Lowest of three panels in a model yacht's jib. Datum: the tack; heights up the straight luff, widths along the cloth.
- Clew corner 360 mm aft and 122 mm up; class rules want a foot of 375 to 385 mm.
- The leech runs straight from there toward a point 192 mm wide at 723 mm.
- The next panel joins on an 8 mm taped lap, which meets the luff at 460 mm and rises 9° aft.
- Eyelets, fitted in 3.2 mm holes: tack 8 mm aft and 8 mm up, clew 350 mm aft and 124 mm up.
- Corner patches are stuck on both faces.
- The sail works on both tacks; the wind's side force on both sails is about 8 N in all.
- Sun, spray, folding.
- 60 a year.

The class measures the foot, so the corners come first: √(360² + 122²) = 380 mm, in the middle of the allowed band.

Between them the foot is cut as a shallow arc, 3 mm below the straight line. The upper edge is 0.6 mm full. When it is taped to the straight edge above, the sail gets belly that can pop to either side. It runs 4 mm past the seam line, half of the lap.

Polyester film, 0.1 mm thick, is enough for a few newtons, because the patches spread the pull at the corners. It keeps its size when wet, which the class limits need.

The panel is cut flat together with its two eyelet holes, so tack and clew land in the same place on every boat. It is then taped with the lap kept at an even 8 mm all along the full edge, and the cloth left free to lift. Pressed down on a table or a plain round form, the panels would only lap 0.6 mm more in the middle, and the sail would have no belly. The 380 mm radius in the program is the camber that the sail is drawn with, not a form for taping.

The part in build123d (millimetres):

```python
"""Jib foot panel."""

import functools
import math
from build123d import *

LENGTH = 1000
BUNG_H = 5
STERN = LENGTH - BUNG_H
STEP = 512  # where the foredeck ends on the side decks
FOREDECK = [  # x, height of the crown, its radius, width of the shoulder
    (12, 22, 30, 4), (100, 27, 70, 15), (200, 27, 150, 18), (270, 27.4, 180, 18), (300, 28, 180, 18),
    (400, 30, 180, 17), (420, 30.4, 180, 17), (470, 37, 135, 14), (STEP, 43, 105, 12)]
AFT_DECK = [(STEP, 18, 300, 7), (STERN, 14, 300, 7)]
MAST_X = 508
EYE_RISE = 4
MAST_D = 11
SPAR_WALL = 0.5
HOUNDS_Z = 1444
SHROUD_Z = 1250
HOOK_WIRE = 1.4
HOOK_R = 2.8
HOOK_SPAN = 11
HOOK_HOLE = 1.8
HOOK_LEAN = 21
WIRE_D = 0.5
BOOM_Z = 52
MAIN_PITCH = 1.5
MAIN_TACK = 7
MAIN_CLEW = 336
JIB_PIVOT_X = 176
JIB_Z = 48
JIB_PITCH = 3.6
JIB_STAY = -80
JIB_TACK = -66
JIB_CLEW = 285
BAND_EYE = 9
CLEW_EYE = 17.3
TACK_EYE = 20.5
FILM = 0.1
SEAM = 8
SEAM_TAPE = 0.02
LAYER = FILM + SEAM_TAPE
CAMBER_R = 380
BROADSEAM = 0.6  # each panel's upper edge is cut so full: taped at an even lap, the seams give a belly to either side
EYELET_HOLE = 3.2
MAIN_LUFF, MAIN_LUFF_X, LUFF_ROUND = 1585, -3, 3.5  # the luff is cut round, for the bend of the mast
LUFF_GAP, JIB_RISE = 2.4, 7.7  # from the forestay to the jib's cloth, and along it from the boom's eye to the tack
MAIN_LEECH = [(7, 357), (432, 305), (832, 235), (1222, 130), (MAIN_LUFF, 18)]  # height, width of the cloth; class limits: leech 1610 to 1620, foot 350 to 360
MAIN_ROUND, MAIN_SEAM_SLOPE, SEAM_DROP = 2, 9, 22
JIB_LUFF, JIB_HALF, JIB_HEAD, JIB_ROUND, JIB_SEAMS = 1322, 192, 18, 3, (460, 880)  # class limits: luff 1320 to 1330, leech 1245 to 1255, foot 375 to 385
FAR = 200  # past any section of the hull


def tan(degrees):
    return math.tan(math.radians(degrees))


def fair(rows, x):
    """A row at x, on smooth curves through the given rows; straight on beyond their ends."""
    def slope(i, j):
        near = rows[max(i - 1, 0):i + 2]
        rates = [(b[j] - a[j]) / (b[0] - a[0]) for a, b in zip(near, near[1:])]
        if len(rates) == 1 and len(rows) > 2:
            return (3 * rates[0] - slope(1 if i == 0 else i - 1, j)) / 2
        return 2 * rates[0] * rates[-1] / (rates[0] + rates[-1]) if rates[0] * rates[-1] > 0 else 0

    k = min(max(sum(r[0] <= x for r in rows) - 1, 0), len(rows) - 2)
    a, b, columns = rows[k], rows[k + 1], range(1, len(rows[0]))
    h = b[0] - a[0]
    t = (x - a[0]) / h
    if not 0 <= t <= 1:
        end = k + (t > 1)
        return [rows[end][j] + slope(end, j) * (x - rows[end][0]) for j in columns]
    return [(1 + 2 * t) * (1 - t) ** 2 * a[j] + t * (1 - t) ** 2 * h * slope(k, j)
            + t * t * (3 - 2 * t) * b[j] + t * t * (t - 1) * h * slope(k + 1, j) for j in columns]


def stations(first, last, step):
    count = round((last - first) / step)
    return [first + (last - first) * k / count for k in range(count + 1)]


def deck_height(x, y=0):
    crown, radius, _ = fair(FOREDECK if x < STEP else AFT_DECK, x)
    return crown - radius + math.sqrt(radius ** 2 - y ** 2)


def mast_hook(turn, z):
    """A hook with its bill in a hole of the mast; turn is 0 aft and 90 to starboard."""
    hang = HOOK_R + (HOOK_HOLE - HOOK_WIRE) / 2 - 0.03
    return Pos(MAST_X, 0, z) * Rot(0, 0, turn) * Pos((MAST_D - SPAR_WALL) / 2, 0, -hang) * Rot(0, -HOOK_LEAN, 0)


HOOK_BEARS = HOOK_R - HOOK_WIRE / 2 - 0.03  # what pulls on a bend lies so far from its centre
HOOK_EYE = Pos(0, 0, WIRE_D / 2 - HOOK_SPAN - HOOK_BEARS)  # a line in its eye


def main_boom_frame():
    """At the gooseneck's pin, x along the boom; given in the same frame as MAIN_SAIL_FRAME."""
    return Pos(0, 0, BOOM_Z) * Rot(0, -MAIN_PITCH, 0)


SWIVEL_EYE = Vector(JIB_PIVOT_X, 0, deck_height(JIB_PIVOT_X) + EYE_RISE)
MAST_HOOKS = [mast_hook(180, HOUNDS_Z), mast_hook(-90, SHROUD_Z), mast_hook(90, SHROUD_Z)]
HOUNDS = (MAST_HOOKS[0] * HOOK_EYE).position
SWIVEL_WAY = (HOUNDS - SWIVEL_EYE).normalized()
SWIVEL_TOP = SWIVEL_EYE + SWIVEL_WAY * ((JIB_Z - SWIVEL_EYE.Z) / SWIVEL_WAY.Z)
JIB_BOOM_FRAME = Pos(SWIVEL_TOP) * Rot(0, -JIB_PITCH, 0) * Pos(0, 0, BAND_EYE)  # with the boom on the centreline


def jib_sail_frame():
    stay = (JIB_BOOM_FRAME * Pos(JIB_STAY, 0, BAND_EYE)).position
    way = (HOUNDS - stay).normalized()
    return Pos(stay) * Rot(0, math.degrees(math.atan2(way.X, way.Z)), 0) * Pos(LUFF_GAP, 0, JIB_RISE)


MAIN_SAIL_FRAME = Pos(MAIN_LUFF_X, 0, BOOM_Z + TACK_EYE - 5)
JIB_SAIL_FRAME = jib_sail_frame()


def eyelet_points(sail, boom, tack, clew, luff):
    """Tack, clew and head eyelets in a sail's frame."""
    corners = [(sail.inverse() * boom * Pos(x, 0, z)).position for x, z in ((tack, TACK_EYE), (clew, CLEW_EYE))]
    return [(p.X, p.Z) for p in corners] + [(8, luff - 7)]


MAIN_EYES = eyelet_points(MAIN_SAIL_FRAME, main_boom_frame(), MAIN_TACK, MAIN_CLEW, MAIN_LUFF)
JIB_EYES = eyelet_points(JIB_SAIL_FRAME, JIB_BOOM_FRAME, JIB_TACK, JIB_CLEW, JIB_LUFF)
TIE_X, TIE_HOLE = 5, 1.5  # from the luff, through its tapes


def luff_round(z):
    """How far the main's luff stands ahead of the line from tack to head."""
    return 4 * LUFF_ROUND * z * (MAIN_LUFF - z) / MAIN_LUFF ** 2


MAIN_TIES = [(TIE_X - luff_round(z), z) for z in stations(120, MAIN_LUFF - 120, 200)]


def form_centre(eyes):
    """The axis of the camber: the sail runs from just ahead of its luff through its clew eyelet."""
    clew = eyes[1][0]
    return (clew - LUFF_GAP) / 2, math.sqrt(CAMBER_R ** 2 - ((clew + LUFF_GAP) / 2) ** 2)


def across(eyes, width):
    """The x that so much cloth reaches from the luff."""
    middle = form_centre(eyes)[0]
    return middle + CAMBER_R * math.sin(width / CAMBER_R - math.asin(middle / CAMBER_R))


def on_sail(eyes, x, z, out=0):
    """A place on the sail, so far out on the belly's side; its z is square to the cloth."""
    cx, cy = form_centre(eyes)
    normal = Vector(x - cx, -math.sqrt(CAMBER_R ** 2 - (x - cx) ** 2), 0) / CAMBER_R
    return Plane(Vector(cx, cy, z) + normal * (CAMBER_R + out), x_dir=(0, 0, 1), z_dir=normal).location


def cambered(outline, eyes, layer, thickness=FILM, ties=()):
    """Film of that outline on the sail's camber, so many layers out from the lowest panel."""
    radius = CAMBER_R + layer * LAYER
    with BuildPart() as film:
        with BuildSketch(Plane.XY.offset(-FAR)):
            with Locations(form_centre(eyes)):
                Circle(radius + thickness)
                Circle(radius, mode=Mode.SUBTRACT)
        extrude(amount=MAIN_LUFF + 2 * FAR)
        extrude(Plane.XZ * outline, amount=FAR / 2, both=True, mode=Mode.INTERSECT)
        with Locations(*[on_sail(eyes, *eye) for eye in eyes]):
            Hole(EYELET_HOLE / 2, 2)
        for tie in ties:
            with Locations(on_sail(eyes, *tie)):
                Hole(TIE_HOLE / 2, 2)
    return film.part


def sail_corners(main):
    """The leech from clew to head."""
    if main:
        return [(across(MAIN_EYES, width), z) for z, width in MAIN_LEECH]
    x, z = JIB_EYES[1]
    return [(x + 9, z - 2.5), (across(JIB_EYES, JIB_HALF), (z + JIB_LUFF) / 2), (across(JIB_EYES, JIB_HEAD), JIB_LUFF)]


@functools.cache
def sail_outline(main):
    leech = sail_corners(main)
    (x, z), drop = leech[0], MAIN_ROUND if main else JIB_ROUND
    with BuildSketch() as outline:
        with BuildLine():
            ThreePointArc((0, 0), (x / 2, z / 2 - drop), (x, z))
            Polyline(*leech, (0, leech[-1][1]))
            if main:
                ThreePointArc((0, MAIN_LUFF), (-LUFF_ROUND, MAIN_LUFF / 2), (0, 0))
            else:
                Line((0, JIB_LUFF), (0, 0))
        make_face()
    return outline.sketch


main = False
k = 0

leech, rise = sail_corners(main), tan(MAIN_SEAM_SLOPE)
seams = [z - SEAM_DROP - x * rise for x, z in leech[1:-1]] if main else JIB_SEAMS
low, high = [-FAR, *seams, MAIN_LUFF + FAR][k:k + 2]
low, high = low - SEAM / 2, high + SEAM / 2
width = max(fair([(z, x) for x, z in leech], high)[0], 0) + 10
corners = [(x, z + x * rise) for x, z in ((-10, high), (-10, low), (2 * FAR, low), (2 * FAR, high), (width, high))]
with BuildSketch() as panel:
    with BuildLine():
        Polyline(*corners)
        SagittaArc(corners[0], corners[-1], BROADSEAM)
    make_face()
    add(sail_outline(main), mode=Mode.INTERSECT)

result = cambered(panel.sketch, MAIN_EYES if main else JIB_EYES, k % 2, ties=MAIN_TIES if main else ())
```
